A car's wheel speed sensor has no magnet of its own and wants 48 pulses for each turn of the hub; this part supplies the field. Heights count from the hub's end face. The part sits on a magnetic steel cup of 0.61 mm sheet, whose flat top is at 0.61 mm and reaches from 65.2 to about 71.5 mm diameter. There it rounds over into a skirt 74.1 mm across that runs down to -6.6 mm. The sensor's tip stands at 2.8 mm, 36.5 mm from the axis, and reads across a gap of 0.5 to 1.5 mm. The hub's barrel, 76 mm across, starts at -7.2 mm. Spray, salt and grit reach the part, at up to 1,800 rpm and from -40 to 120 °C. Every one of 200,000 hubs a year carries one.

Poles this fine are easiest to print into one plain ring, and rubber can be bonded straight to the steel. The part is nitrile filled with strontium ferrite, 85% by weight, vulcanised onto the cup and then magnetised axially with 48 pole pairs. At 36.4 mm radius each pole is 2π × 36.4 / 96 = 2.4 mm long.

The track is 1.2 mm thick, so its face lies at 1.81 mm and leaves the sensor a gap of 1.0 mm, in the middle of its range. It is flat from 70.8 to 74.8 mm diameter, right under the sensor. Inside that the layer steps down to 0.8 mm and ends at 68 mm.

Outside, the rubber wraps over the cup's bend and 3 mm down in all, so it bonds to the skirt as well as to the face. It is 75.8 mm across there, within the barrel, and its outer edge is rounded by 0.5 mm.

The part in CadQuery (millimetres):

```python
"""Encoder magnet."""

import cadquery as cq

ENCODER_SEAT_R = 36.5
EDGE = 0.5
SHEET, BEND = 0.61, 0.7  # thickness and inside radius
GRIP = 0.05  # interference of the carrier, the steel cup, on the hub's seat, a side; its skirt is sized in the die
MAGNET_BORE_R, TRACK_R, MAGNET_R = 34, 35.4, 37.9
MAGNET_T, MAGNET_STEP, MAGNET_H = 1.2, 0.4, 3

carrier_r, top = ENCODER_SEAT_R - GRIP + SHEET, SHEET + MAGNET_T

# the magnet lies on the carrier's outer face and follows its bend
magnet = (
    cq.Workplane("XZ")
    .moveTo(MAGNET_BORE_R, SHEET)
    .lineTo(carrier_r - SHEET - BEND, SHEET)
    .tangentArcPoint((carrier_r, -BEND), relative=False)
    .lineTo(carrier_r, top - MAGNET_H)
    .lineTo(MAGNET_R, top - MAGNET_H)
    .lineTo(MAGNET_R, top - EDGE)
    .tangentArcPoint((MAGNET_R - EDGE, top), relative=False)
    .lineTo(TRACK_R, top)
    .lineTo(TRACK_R, top - MAGNET_STEP)
    .lineTo(MAGNET_BORE_R, top - MAGNET_STEP)
    .close()
    .revolve(360, (0, 0), (0, 1))
)

result = magnet
```
